Inside a telescoping post, a lead screw lifts the inner tube and the 36 kg head on top of it. This part joins the tube's lower end to the screw's bronze nut. The tube is 60 × 80 mm outside with a 4 mm wall, and slides in an outer tube with 6 mm to spare all round. The nut has a body of 24 mm diameter and 22 mm length pointing up, and below it a flange of 42 × 8 mm with four M4 threads, 11.7 mm each way from its centre. A grease nipple leaves the flange's middle toward one 60 mm side of the tube; the gun's coupler is 14 mm across. The drive pushes with 600 N, and 1,200 N at its peak, nearly always upward. Fifty a year, in a dry, closed space.

The load is almost all upward, so the tube should stand on the part and not hang on screws. The block is a plug, 24 mm high, with a 4 mm flange of the tube's own 60 × 80 mm outline under the tube's end. The lifting force passes from nut to flange to tube wall.

Two M5 screws through one wall only keep it in place. The plug is 0.8 mm smaller than the raw tube each way: the screws draw it against that wall, and it stands clear of the other three, so the tube's bore needs no machining.

The nut's body sits in a 24.2 mm bore, and its screws come from above through the full height.

The coupler's top would reach 3 mm into the flange above the nipple. A notch 18 mm wide is therefore cut through all 4 mm of it.

Aluminium is milled from both faces; the side threads follow in a jig.

The model, in CadQuery:

```python
"""Nut plate, drawn upside down: +z points down the post. The inner tube stands on its flange, which is notched above the nut's nipple; the nipple points to -y."""

import cadquery as cq

PITCH = {3: 0.5, 4: 0.7, 5: 0.8, 6: 1, 8: 1.25, 10: 1.5}
CLEAR = {3: 3.4, 4: 4.5, 5: 5.5, 6: 6.6, 8: 9, 10: 11}
LEAD_IN = 0.5

TUBE_WALL = 4
INNER_SIZE = (60, 80)
PLUG_ROOM = 0.8  # what plugs into the raw tube is screwed against one wall, and stands clear of the other three
PLUG = (INNER_SIZE[0] - 2 * TUBE_WALL - PLUG_ROOM, INNER_SIZE[1] - 2 * TUBE_WALL - PLUG_ROOM)
BIG_NUT_FLANGE, BIG_NUT_BODY, BIG_NUT_HOLES = (42, 8), (24, 22), 11.7
SEAT_THICK = 24
NUT_PLATE_SCREW_U, NUT_PLATE_FLANGE, COUPLER_ROOM = 14, 4, 18  # a grease gun's coupler is 14 across


def slab(size, at, thick, radius=3):
    return (
        cq.Workplane("XY")
        .box(*size, thick, centered=(True, True, False))
        .edges("|Z")
        .fillet(radius)
        .translate(at)
    )


FLANGE_Z = SEAT_THICK / 2 - NUT_PLATE_FLANGE
NOTCH_LENGTH = INNER_SIZE[1] / 3
COUPLER_NOTCH = slab(
    (COUPLER_ROOM, NOTCH_LENGTH),
    (0, -BIG_NUT_FLANGE[0] / 2 - 1 - NOTCH_LENGTH / 2, FLANGE_Z),
    NUT_PLATE_FLANGE,
    radius=5,
)

plate = (
    slab(PLUG, (0, -PLUG_ROOM / 2, -SEAT_THICK / 2), SEAT_THICK)
    .union(slab(INNER_SIZE, (0, 0, FLANGE_Z), NUT_PLATE_FLANGE))
    .cut(COUPLER_NOTCH)
)

# Takes a flanged Tr16 nut from +z.
bore = BIG_NUT_BODY[0] + 0.2
plate = (
    plate.faces(">Z")
    .workplane(origin=(0, 0, 0))
    .pushPoints([(0, 0)])
    .cskHole(bore, bore + 2 * LEAD_IN, 90)
)
plate = (
    plate.faces(">Z")
    .workplane(origin=(0, 0, 0))
    .rarray(2 * BIG_NUT_HOLES, 2 * BIG_NUT_HOLES, 2, 2)
    .hole(CLEAR[4])
)

# Blind threads, drilled three pitches deeper.
plate = (
    plate.copyWorkplane(cq.Workplane("XZ", origin=(0, TUBE_WALL - INNER_SIZE[1] / 2, 0)))
    .pushPoints([(-NUT_PLATE_SCREW_U, 0), (NUT_PLATE_SCREW_U, 0)])
    .cboreHole(5 - PITCH[5], 5, 10, 10 + 3 * PITCH[5])
)

result = plate
```
